A crank lifts a pair of forks by 44 mm to fold a sushi roll. This part links the two. x from the centre, y back from the nose, z up; positions are for the lowered state.

- Guides: plastic grooves, 3.2 wide, centred on y = 158.5, from x = ±44 to ±50.1, z = 36 to 124.
- Crank: a 16 mm bearing, 5 wide, in the same plane, 28 mm from an axis at x = 12, z = 72. It swings 51.8° either side of pointing to -x. The part must stop it at both ends.
- The fork piece sits on top at z = 80, held by M3 hand screws at x = 0, y = 108 and 134.
- Above z = 126 only the fork piece may pass, also when raised.
- A sensor behind, at x = 36.5, z = 37.5, must see metal when lowered.

Worst load: 180 N down at y = 81. Damp. 500 a year.

The crank works in an upright plane and the forks sit on a level one, so one bend joins them. I use 3 mm stainless 304, laser cut and folded; it slides in the 3.2 mm grooves.

The upright is 100 mm wide. Beside the bend its edges run up to the full 44 mm height, for the longest guidance within the grooves. Its lower edge at z = 36 covers most of the sensor's face.

The crank's bearing runs in a level slot, 16.2 mm high. At both ends of the lift the bearing is at x = -5.3, and the slot ends 0.1 mm beyond it there. So one slot end makes both stops. At mid-lift the bearing moves out to x = -16, with 1.1 mm to spare.

The shelf is 60 mm wide and reaches forward to y = 98. With 180 N at y = 81, the upright just below the bend sees 14 N m on 90 mm³: 155 MPa, under the steel's proof stress of about 210. Raised, its top is at z = 124.

CAD program (OpenSCAD, mm):

```openscad
// Yoke. The end of its slot stops the crank at both ends of the lift.

$fn = 96;
eps = 0.01;

FRAME_T = 3;
FOLD_MOTOR = [12, 72];
CRANK_R = 28;
LIFT = 44;
YOKE_Y = 157;
YOKE_W = 100;
YOKE_LOW = 36;
YOKE_TOP = 80;
YOKE_SCREWS = [[0, 108], [0, 134]];
CRANK_SWING = asin(LIFT / 2 / CRANK_R);  // to each side of level: the crank never nears a dead centre

CRANK_PIN = FOLD_MOTOR - CRANK_R * [cos(CRANK_SWING), sin(CRANK_SWING)];

back = YOKE_Y + FRAME_T;
root = YOKE_TOP - 2 * FRAME_T;
flange_w = 60;
flange_leg = 56;
relief_w = 3;
relief_r = 1.4;
corner_r = 2;
slot_r = 8.1;

// The upright plate in (x, z), with a relief at each end of the bend.
module plate() {
    gap = flange_w + 2 * relief_w;
    offset(r = -relief_r) offset(delta = relief_r) {
        offset(r = corner_r) offset(delta = -corner_r)
            difference() {
                translate([-YOKE_W / 2, YOKE_LOW])
                    square([YOKE_W, YOKE_TOP - YOKE_LOW]);
                translate([-gap / 2, root - FRAME_T])
                    square([gap, YOKE_TOP - root + FRAME_T + 1]);
            }
        translate([-flange_w / 2, root - FRAME_T - 1])
            square([flange_w, FRAME_T + 1]);
    }
}

// The slot for the crank pin in (x, z).
module slot() {
    hull()
        for (x = [FOLD_MOTOR[0] - CRANK_R - 1, CRANK_PIN[0]])
            translate([x, CRANK_PIN[1]]) circle(slot_r);
}

// The bend and its leg in (y, z); the foot runs down into the plate.
module flange() {
    translate([YOKE_Y, root - 1]) square([FRAME_T, 1]);
    translate([YOKE_Y - FRAME_T, root])
        intersection() {
            difference() {
                circle(2 * FRAME_T);
                circle(FRAME_T);
            }
            square(2 * FRAME_T);
        }
    translate([YOKE_Y - FRAME_T - flange_leg, YOKE_TOP - FRAME_T])
        square([flange_leg, FRAME_T]);
}

difference() {
    union() {
        translate([0, back, 0]) rotate([90, 0, 0])
            linear_extrude(FRAME_T)
                difference() {
                    plate();
                    slot();
                }
        translate([-flange_w / 2, 0, 0]) rotate([90, 0, 90])
            linear_extrude(flange_w) flange();
    }
    for (spot = YOKE_SCREWS)
        translate([spot[0], spot[1], YOKE_TOP - FRAME_T - eps])
            cylinder(d = 3, h = FRAME_T + 2 * eps);
}
```
